Inside a wafer scrubber's wash tub, a fixed rinse nozzle needs a support that also hides its water tube. The support stands in a round seat in the PVC floor, 25.4 mm across and about 2.5 mm deep; take the bottom of that seat as zero. The nozzle is a PFA block whose underside must sit at 200 mm. It has a socket 19.8 mm across and 10 mm deep, and in the socket's roof a tube fitting 11 mm across that points down. The 6 mm tube comes up through a 14 mm hole in the floor.

A moving ring passes 14.6 mm from the support's axis, and a wall stands 17 mm from it on the other side. The jet pushes back with well under 1 N. Everything is wet with deionised water, and metal is unwelcome. Make 80 a year.

The tube and its fitting have to pass up the middle, so the post is hollow: a 14 mm bore leaves 1.5 mm round the 11 mm fitting and matches the hole in the floor. I use hollow PVC rod, because it can be welded to the PVC floor, and face it on a lathe.

Outside it is 25 mm. That drops into the 25.4 mm seat and stays 2.1 mm clear of the moving ring. A shoulder at 200 mm sets the nozzle's height.

Above the shoulder a 10 mm spigot holds the nozzle without screws. It has two barbs of 20 mm on a 19 mm root. The barbs are 0.2 mm larger than the socket, so the softer PFA stretches over them and grips. Each barb tapers toward the top, so the nozzle goes on more easily than it comes off. At the root 2.5 mm of wall remains, plenty for a jet that pushes with less than 1 N.

CAD program (OpenSCAD, mm):

```openscad
// Rinse post. The nozzle is pressed over two barbs, down to the shoulder.

$fn = 96;

TUB_L = 590;
TUB_FLOOR = 25;
// The tub's floor falls from both ends to a channel across its middle.
// TUB_FLOOR, VALLEY_Z, STAND_Z (the seat's bottom) and RINSE_Z are heights over the floor's underside; the post itself is drawn from the seat's bottom.
FLOOR_FALL = 1 / 50;
CHANNEL_W = 40;
VALLEY_Z = TUB_FLOOR - FLOOR_FALL * (TUB_L - CHANNEL_W) / 2;
STAND_Z = VALLEY_Z - 1.5;
RINSE_Z = 218;
RINSE_SOCKET = 10;
RINSE_POST_D = 25;
RINSE_POST_BORE = 14;
RINSE_SPIGOT = 20;

// A closed profile of [diameter, z], revolved about z.
module turned(profile) {
    rotate_extrude()
        polygon([for (p = profile) [p[0] / 2, p[1]]]);
}

shoulder = RINSE_Z - STAND_Z;
root = RINSE_SPIGOT - 1;
step = RINSE_SOCKET / 2;
barb = [[root, 1.5], [RINSE_SPIGOT, 1.5], [RINSE_SPIGOT, 3], [root, step]];
barbs = [for (k = [0:1]) for (p = barb) [p[0], shoulder + k * step + p[1]]];

turned(concat(
    [[RINSE_POST_BORE, 0], [RINSE_POST_D, 0], [RINSE_POST_D, shoulder], [root, shoulder]],
    barbs,
    [[RINSE_POST_BORE, shoulder + RINSE_SOCKET]]
));
```
